- One finger of a claw that swings under a sack on a roller conveyor and carries it from below.
- Datum: the jaw's pivot axis, with the jaw shut.
- Two bars hold it from outside. Their inner faces lie 9 mm outward of the axis; they are 30 high and 10 thick, with 6.6 mm holes 97 and 205 below the axis.
- The sack's underside lies 238 below the axis.
- The gap between rollers is 25 mm. It is free for 80 mm below the sack.
- At the narrowest setting, the opposite claw's half begins 167 mm inward of the axis.
- Load: 250 N pressing down at one tip, if only three fingers of a claw carry.
- Must not tear paper or woven sacks. Constant rubbing.
- 4,000 a year.

At 4,000 a year the finger should be one flat profile with no bending or welding. It is laser-cut from 12 mm S355, which leaves 6.5 mm on each side between the rollers and stands up to rubbing.

The upright is 18 wide. Two M6 threads, 12 deep, in its outer edge meet the bars' holes, so nothing sticks out toward the sack.

The foot reaches 166.5 mm inward, just short of the opposite claw's half. It tapers from about 18 deep at the upright to 5 at the tip, since the bending moment falls that way. The weakest section is the upright at its lower thread: 250 N x 164 mm = 41,000 N mm acts on (12 - 6) x 18² / 6 = 324 mm³. That is 127 MPa, about a third of the yield.

A thin tip slides in under the sack easily, and its end is fully rounded. The inner corner has a radius of 10 and the outer heel 26. Tumbling rounds the cut edges before painting, so they don't cut the sack.

The part in CadQuery (millimetres):

```python
"""Tine."""

from math import asin, atan2, cos, hypot, pi, radians, sin, tan
import cadquery as cq

PITCH = {6: 1}
POINT_ANGLE = 118
TINE_T = 12
TINE_W = 18
BAR_AT = (-97, -205)

w = TINE_W / 2
heel = (w, -258)
crook = (-w, -238)
tip = (-164, -242)
tip_r = 2.5


def tip_point(angle):
    return tip[0] + tip_r * cos(angle), tip[1] + tip_r * sin(angle)


# Where the two long edges touch the round tip
dx, dy = crook[0] - tip[0], crook[1] - tip[1]
upper = atan2(dy, dx) + pi / 2 - asin(tip_r / hypot(dx, dy))
dx, dy = heel[0] - tip[0], heel[1] - tip[1]
lower = atan2(dy, dx) - pi / 2 + asin(tip_r / hypot(dx, dy)) + 2 * pi

tine = (
    cq.Workplane("XY")
    .moveTo(*heel)
    .lineTo(w, -80)
    .lineTo(-w, -80)
    .lineTo(*crook)
    .lineTo(*tip_point(upper))
    .threePointArc(tip_point((upper + lower) / 2), tip_point(lower))
    .close()
    .extrude(TINE_T)
)
tine = tine.edges("|Z and >Y").fillet(3)
tine = tine.edges(cq.selectors.NearestToPointSelector((*crook, TINE_T / 2))).fillet(10)
tine = tine.edges("|Z and <Y").fillet(26)


def tapped(at, m, depth):
    """What a tapped hole into the +X face takes away."""
    pitch = PITCH[m]
    d = round(m - pitch, 1)
    drilled = depth + 3 * pitch
    point = d / 2 / tan(radians(POINT_ANGLE / 2))
    return (
        cq.Workplane("XY", origin=at)
        .polyline([
            (-drilled - point, 0),
            (-drilled, d / 2),
            (-depth, d / 2),
            (-depth, m / 2),
            (2, m / 2),
            (2, 0),
        ])
        .close()
        .revolve(360, (0, 0), (1, 0))
    )


for y in BAR_AT:
    tine = tine.cut(tapped((TINE_W / 2, y, TINE_T / 2), 6, 12))

result = tine
```
